Design the upper arm's load-bearing piece for a boxing robot, 100 a year. Datum: the shoulder's roll axis, which runs fore and aft; y back, z up.

- Roll drive's flange at y = -30, facing forward: 10 mm pilot, three M4 on 20 mm, three 4 mm pins on 18 mm. Round it the shoulder keeps a 32.5 mm radius, from y = -29 back to -15; the drive's body, 57 mm across, goes on back to y = 34.
- A plate with the axis' second bearing bolts to a face at y = 36: M4 at z = -39.5 and -49.5, 4 mm dowels at x = ±9.5, z = -44.5.
- Arm yaw drive, 57 mm across and 57 mm long, on the vertical axis, its face down at z = -135: 40 mm pilot, four M3 and one 4 mm dowel on 49 mm. Its plug points back and outward at 45° on either arm.
- Cover screws M3 in front at z = -52 and -138.
- 40 N m about any axis.

The yaw drive hangs in the middle of the load path, so the bracket goes round it as a closed frame. An open hook would have to take the whole bending on one side.

Two strips, 28 mm wide and 3 mm thick, run before and behind the drive to a 6 mm shelf under its face. Yaw torque loads them sideways with 40,000 / 69 = 580 N each. Over their 71 mm that gives about 52 MPa. A sideways moment of 40 N m gives 51 MPa. 7075 has ample reserve, so the strips can stay thin.

Above, a 10 mm ear lies on the roll flange, and a beam with a triangular window leads back to an 8 mm post for the bearing plate. The beam itself clears the shoulder's rim by about 3 mm, but the ear stands only 1 mm in front of it. The tightest spot is the 4.2 mm radius between the two: it passes the rim's front edge at 4.2 - √(3.2² + 0.7²) = 0.9 mm, so the arm still turns free.

The shelf has two dowel holes 90° apart, so the plug can point outward on either arm. All of it is milled, with 4.2 mm radii in the frame's corners.

The part in CadQuery (millimetres):

```python
"""Arm bracket. An ear on the roll unit's output, a triangle under that unit, a post for the roll stay, and a strip before and behind the yaw unit, down to its shelf."""

import math
import cadquery as cq

SLIP, GRIP = 0.02, 0.02  # on a reamed hole that goes over a dowel; off one that holds it
LEAD_IN = 0.4
PITCH = {2: 0.4, 2.5: 0.45, 3: 0.5, 4: 0.7, 5: 0.8, 6: 1, 8: 1.25, 10: 1.5}
CLEARANCE = {2: 2.4, 2.5: 2.9, 3: 3.4, 4: 4.5, 5: 5.5, 6: 6.6}
COUNTERSINK = 2.24  # times the thread, ISO 10642
DRILL_POINT = 140
SMALL = dict(
    pilot=40, case_screw=3, case_circle=49, case_count=4, dowel_circle=49,
    rise=7, spigot=10, out_screw=4, out_circle=20,
    pin=4, pin_circle=18)
DOWEL = 4
ARM_PLATE_T = 6
RING_R = 29.5
ROLL_STAY = dict(post_top=-35, post_t=8, bolts=[(0, -39.5), (0, -49.5)], dowels=[(-9.5, -44.5), (9.5, -44.5)])
SHOULDER_ROLL_FACE, ARM_YAW_FACE, ARM_YAW_PLUG = -23, -135, 45  # the plug points back and outward
ARM_W, ARM_EAR, ARM_Y, ARM_STRIP, ARM_TRUSS = 14, 10, 36, 3, (-36, -64)  # a closed frame round the yaw unit; half width and half depth
SLEEVE_BOLTS = (-52, -138)
ARM_FRONT = SHOULDER_ROLL_FACE - SMALL["rise"] - ARM_EAR

(high, low), shelf, face, inner, r = ARM_TRUSS, ARM_YAW_FACE - ARM_PLATE_T, ARM_FRONT + ARM_EAR, ARM_Y - ARM_STRIP, 4.2
post, top = ARM_Y - ROLL_STAY["post_t"], ROLL_STAY["post_top"]

# Side profile, with a hollow at each end of the sloping strut
slope = math.atan2((high + r) - (low + 12), (post - r) - (face + r))
dy, dz = r * math.sin(slope), r * math.cos(slope)
bracket = (
    cq.Workplane("YZ", origin=(-ARM_W, 0, 0))
    .moveTo(ARM_FRONT, ARM_W)
    .lineTo(ARM_FRONT, low + 8)
    .lineTo(-ARM_Y, low - 6)
    .lineTo(-ARM_Y, shelf)
    .lineTo(ARM_Y, shelf)
    .lineTo(ARM_Y, top)
    .lineTo(post, top)
    .lineTo(post, low + 12)
    .tangentArcPoint((post - r - dy, low + 12 - dz), relative=False)
    .lineTo(face + r - dy, high + r - dz)
    .tangentArcPoint((face, high + r), relative=False)
    .lineTo(face, ARM_W)
    .close()
    .extrude(2 * ARM_W)
)

# Round top of the ear
front_view = (
    cq.Workplane("XZ", origin=(0, ARM_Y, 0))
    .moveTo(-ARM_W, 0)
    .threePointArc((0, ARM_W), (ARM_W, 0))
    .lineTo(ARM_W, shelf)
    .lineTo(-ARM_W, shelf)
    .close()
    .extrude(ARM_Y - ARM_FRONT)
)
bracket = bracket.intersect(front_view)

# Shelf: a ring with straight flanks running out to the strips
angle = math.atan2(ARM_Y, ARM_W) - math.acos(RING_R / math.hypot(ARM_W, ARM_Y))
tx, ty = RING_R * math.cos(angle), RING_R * math.sin(angle)
plate = (
    cq.Workplane("XY", origin=(0, 0, shelf))
    .moveTo(ARM_W, ARM_Y)
    .lineTo(-ARM_W, ARM_Y)
    .lineTo(-tx, ty)
    .threePointArc((-RING_R, 0), (-tx, -ty))
    .lineTo(-ARM_W, -ARM_Y)
    .lineTo(ARM_W, -ARM_Y)
    .lineTo(tx, -ty)
    .threePointArc((RING_R, 0), (tx, ty))
    .close()
    .extrude(ARM_PLATE_T)
)
bracket = bracket.union(plate)

# Room for the yaw unit, and the triangle above it
window = (
    cq.Workplane("XY", origin=(0, 0, (ARM_YAW_FACE + low) / 2))
    .box(2 * ARM_W, 2 * inner, low - ARM_YAW_FACE)
    .edges("|X")
    .fillet(r)
)
triangle = (
    cq.Workplane("YZ", origin=(-ARM_W, 0, 0))
    .polyline([(face - 2, low + ARM_STRIP), (inner - 15, low + ARM_STRIP), (face - 2, high - 3)])
    .close()
    .extrude(2 * ARM_W)
    .edges("|X")
    .fillet(r)
)
bracket = bracket.cut(window).cut(triangle)

# Output seat in the ear: pilot bore, dowel holes and screw holes
ear = cq.Workplane("ZX", origin=(0, face, 0))
pin_hole = SMALL["pin"] + SLIP
bracket = (
    bracket.copyWorkplane(ear)
    .pushPoints([(0, 0)])
    .cskHole(SMALL["spigot"], SMALL["spigot"] + 2 * LEAD_IN, 90, ARM_EAR)
    .copyWorkplane(ear)
    .polarArray(SMALL["pin_circle"] / 2, 60, 360, 3)
    .cskHole(pin_hole, pin_hole + 2 * LEAD_IN, 90, ARM_EAR)
    .copyWorkplane(ear)
    .polarArray(SMALL["out_circle"] / 2, 0, 360, 3)
    .hole(CLEARANCE[SMALL["out_screw"]], ARM_EAR)
)

# Case seat in the shelf: pilot bore, dowel holes and countersunk holes
seat = cq.Workplane("XY", origin=(0, 0, ARM_YAW_FACE))
underside = cq.Workplane("YX", origin=(0, 0, shelf))
bracket = (
    bracket.copyWorkplane(seat)
    .pushPoints([(0, 0)])
    .hole(SMALL["pilot"], ARM_PLATE_T)  # no tool reaches this edge; the unit's pilot has the lead-in
    .copyWorkplane(seat)
    .polarArray(SMALL["dowel_circle"] / 2, -90 - ARM_YAW_PLUG, 2 * ARM_YAW_PLUG, 2)
    .hole(DOWEL + SLIP, ARM_PLATE_T)
    .copyWorkplane(underside)
    .polarArray(SMALL["case_circle"] / 2, 0, 360, SMALL["case_count"])
    .cskHole(CLEARANCE[SMALL["case_screw"]], COUNTERSINK * SMALL["case_screw"], 90, ARM_PLATE_T)
)

# Sleeve bolts: M3, one through the ear's strip and one blind in the shelf's edge
bracket = (
    bracket.copyWorkplane(cq.Workplane("XZ", origin=(0, ARM_FRONT, 0)))
    .pushPoints([(0, SLEEVE_BOLTS[0])])
    .hole(3, ARM_EAR - 2)
)
core, drilled = 3 - PITCH[3], 6 + 1.5 * PITCH[3] + 0.2
point = core / 2 / math.tan(math.radians(DRILL_POINT / 2))
blind_hole = (
    cq.Workplane("XY", origin=(0, -ARM_Y, SLEEVE_BOLTS[1]))
    .polyline([(0, 0), (3 / 2, 0), (3 / 2, 6), (core / 2, 6), (core / 2, drilled), (0, drilled + point)])
    .close()
    .revolve(360, (0, 0, 0), (0, 1, 0))
)
bracket = bracket.cut(blind_hole)

# Roll stay on the post: M4 bolts and dowels
back = cq.Workplane("ZX", origin=(0, ARM_Y, 0))
dowel_hole = DOWEL - GRIP
bracket = (
    bracket.copyWorkplane(back)
    .pushPoints([(z, x) for x, z in ROLL_STAY["bolts"]])
    .hole(4, ROLL_STAY["post_t"] + 2)
    .copyWorkplane(back)
    .pushPoints([(z, x) for x, z in ROLL_STAY["dowels"]])
    .cskHole(dowel_hole, dowel_hole + 2 * LEAD_IN, 90, ROLL_STAY["post_t"])
)

result = bracket
```
